A pusher bar squares a pile of sheets with short strokes. Two rods carry its weight and slide in fixed bushes; this is one of them.

Distances run from the flange on the pusher to which the rod's end is fixed.
- The flange is 12 mm thick and holds the rod by one central countersunk screw, M10 × 30.
- Two greased bronze bushes, 30.5 mm bore, each with a rubber wiper. With the pusher forward they lie at 66 to 91 and 221 to 246 mm, and the last wiper ends at 251. Drawn back, everything is 50 mm nearer.
- Load: 440 N of weight, acting 107 mm on the pusher's side of the flange.
- Scale dust, two shifts.
- 16 a year.

The rod slides in bronze through two shifts a day with dust about, so it needs a hard, smooth surface. Hardened and ground shaft stock of 30 mm has that already. I cut it to length, face and chamfer the ends and leave the diameter untouched; the running play is in the bushes.

The length is 260 mm. With the pusher forward the rod then still stands 9 mm beyond the last wiper, so no lip drops off its end.

Bending is greatest at the first bush: 440 N × 0.173 m = 76 N m, or 29 MPa.

One end has an M10 thread, 25 mm deep; the screw reaches 18 mm into it. The 1 mm chamfers let the rod enter the wipers without cutting them.

The model, in build123d:

```python
"""Guide rod."""

from collections import namedtuple
from build123d import *

Z = Vector(0, 0, 1)
Drilled = namedtuple("Drilled", "at along d depth pitch reamed through sunk", defaults=(0, False, True, 0))
COARSE = {5: 0.8, 6: 1, 8: 1.25, 10: 1.5, 12: 1.75, 14: 2, 16: 2}
LEAD_IN = 1
ROD_D = 30
ROD_L = 260
ROD_TAPPED = 25
GUIDE_ROD_HOLES = [Drilled((0, 0, 0), Z, 10, ROD_TAPPED, COARSE[10], through=False)]


def rod(d, start, end, mode=Mode.ADD, along=Z, through=(0, 0, 0)):
    """A cylinder from start to end along a line."""
    with Locations(Plane(Vector(through) + Vector(along) * start, z_dir=along)):
        Cylinder(d / 2, end - start, align=(Align.CENTER, Align.CENTER, Align.MIN), mode=mode)


def bore(d, start, end, along=Z, through=(0, 0, 0)):
    rod(d, start, end, Mode.SUBTRACT, along, through)


def drill(holes):
    for hole in holes:
        bore(hole.d, 0, hole.depth, hole.along, hole.at)
        if not (hole.through or hole.pitch):
            with Locations(Plane(Vector(hole.at) + Vector(hole.along) * hole.depth, z_dir=hole.along)):
                Cone(hole.d / 2, 0, 0.3 * hole.d, align=(Align.CENTER, Align.CENTER, Align.MIN), mode=Mode.SUBTRACT)
        if hole.sunk:
            with Locations(Plane(hole.at, z_dir=-Vector(hole.along))):
                CounterSinkHole(hole.d / 2, hole.sunk / 2, hole.depth, 90)


def lead_ins(piece, size=LEAD_IN):
    """Chamfers the rims of both end faces."""
    ends = piece.faces().filter_by(Axis.Z).sort_by(Axis.Z)
    chamfer(ends[0].edges() + ends[-1].edges(), size)


d = ROD_D
length = ROD_L

with BuildPart() as piece:
    rod(d, 0, length)
    lead_ins(piece)
    drill(GUIDE_ROD_HOLES)

result = piece.part
```
